Two racks, one each side of a pinion, open and close a gripper's jaws. One drawing should serve both, the second turned half a turn. Datum: pinion axis at the pocket's floor, jaws closed, X outward.
- Pinion: module 0.5, 12 teeth, 20 degrees, profile shift 0.4; tip diameter 7.4 mm, 4.5 mm high. This rack meshes on the -Y side.
- Pocket shared by both racks: 10.6 mm wide, 4.4 mm deep, hard anodised aluminium, ends at X ±16.6 with 1.75 mm corners, closed above by a steel rail, which is relieved 0.5 mm deep over the middle 8 mm to clear the pinion.
- Travel: 3 mm outward, stopping on the pocket's end 0.1 mm later.
- Drive pin: hardened, 3 m6 x 10 mm, upright at X 10.5, Y 0, standing 6.4 mm above the rack and fixed in it.
- Load: 40 N at the pin, about 5 mm above the rack; rarely 133 N.
- Greased for life; 1,200 a year.

The pin sits on the centre line but the teeth run beside the pinion, so the rack is L-shaped: a full-width head for the pin and a bar along one wall for the teeth. The head, 10.54 mm wide and 6 mm long, is guided by both pocket walls and ends at X 13.5, which gives the 0.1 mm overrun. A 1.6 mm radius joins it to the bar.

The teeth's datum line lies 3.2 mm from the pinion's axis, to suit its profile shift. Behind the tooth gaps 1.4 mm of bar remains, backed by the wall.

It is milled from 16MnCr5 bar, the teeth are cut, then it is case hardened and the four sliding faces ground: 0.03 mm play a side before the pocket is anodised, 0.015 mm above and below. The pin presses 3.6 mm deep against a shoulder, into a 2.98 +0.018/0 mm hole that stays tight on the smallest m6 pin. The hole is kept out of the case, which the press fit could crack, and is gauged after the quench.

The model, in CadQuery:

```python
"""Rack."""

import math
import cadquery as cq

MODULE, TEETH, SHIFT, PRESSURE_ANGLE, BACKLASH = 0.5, 12, 0.4, 20, 0.02
PITCH_R, TOOTH_PITCH = MODULE * TEETH / 2, math.pi * MODULE
DATUM_Y = PITCH_R + SHIFT * MODULE  # from the pinion's axis to a rack's datum line
ADDENDUM, DEDENDUM = MODULE, 1.25 * MODULE
POCKET_W = 10.6
POCKET_DEPTH = 4.4
RACK_PLAY, RACK_LIFT = 0.03, 0.015  # on each side, before the pocket is anodised; above and below; ground to the gauged pocket
RACK_W, RACK_H = POCKET_W - 2 * RACK_PLAY, POCKET_DEPTH - 2 * RACK_LIFT
RACK_TAIL, RACK_HEAD_L, RACK_CORNER_R, RACK_ROOT_R = 4.7, 6, 2, 1.6
RACK_GAPS = [k * TOOTH_PITCH for k in range(-3, 2)]
PIN_X = 10.5
PIN_D, PIN_DEPTH, PIN_DRILL, PIN_MOUTH = 2.98, 3.6, 2.7, 3.6  # press fit down to a shoulder


def rack_blank(width=RACK_W):
    """A full-width head for the drive pin, and a bar for the teeth along one side."""
    back, crest = width / 2, DATUM_Y - ADDENDUM
    inner, outer = PIN_X - RACK_HEAD_L / 2, PIN_X + RACK_HEAD_L / 2
    return (
        cq.Workplane("XY")
        .polyline([(-RACK_TAIL, -back), (outer, -back), (outer, back), (inner, back), (inner, -crest), (-RACK_TAIL, -crest)])
        .close()
        .extrude(RACK_H)
        .edges("|Z and >X")
        .fillet(RACK_CORNER_R)
        .edges(cq.selectors.NearestToPointSelector((inner, -crest, RACK_H / 2)))
        .fillet(RACK_ROOT_R)
    )


slope = math.tan(math.radians(PRESSURE_ANGLE))
half = TOOTH_PITCH / 4 + BACKLASH / 2
root, crest = half - DEDENDUM * slope, half + ADDENDUM * slope

# tooth gaps
gap = cq.Sketch().polygon(
    [(-root, -DEDENDUM), (root, -DEDENDUM), (crest, ADDENDUM), (-crest, ADDENDUM), (-root, -DEDENDUM)]
)
gaps = (
    cq.Workplane("XY")
    .pushPoints([(x, -DATUM_Y) for x in RACK_GAPS])
    .placeSketch(gap)
    .extrude(RACK_H)
)

result = (
    rack_blank()
    .cut(gaps)
    .faces(">Z")
    .workplane(origin=(PIN_X, 0, RACK_H))
    .cboreHole(PIN_DRILL, PIN_D, PIN_DEPTH)
    .faces(">Z")
    .edges(cq.selectors.NearestToPointSelector((PIN_X, 0, RACK_H)))
    .chamfer((PIN_MOUTH - PIN_D) / 2)
)
```
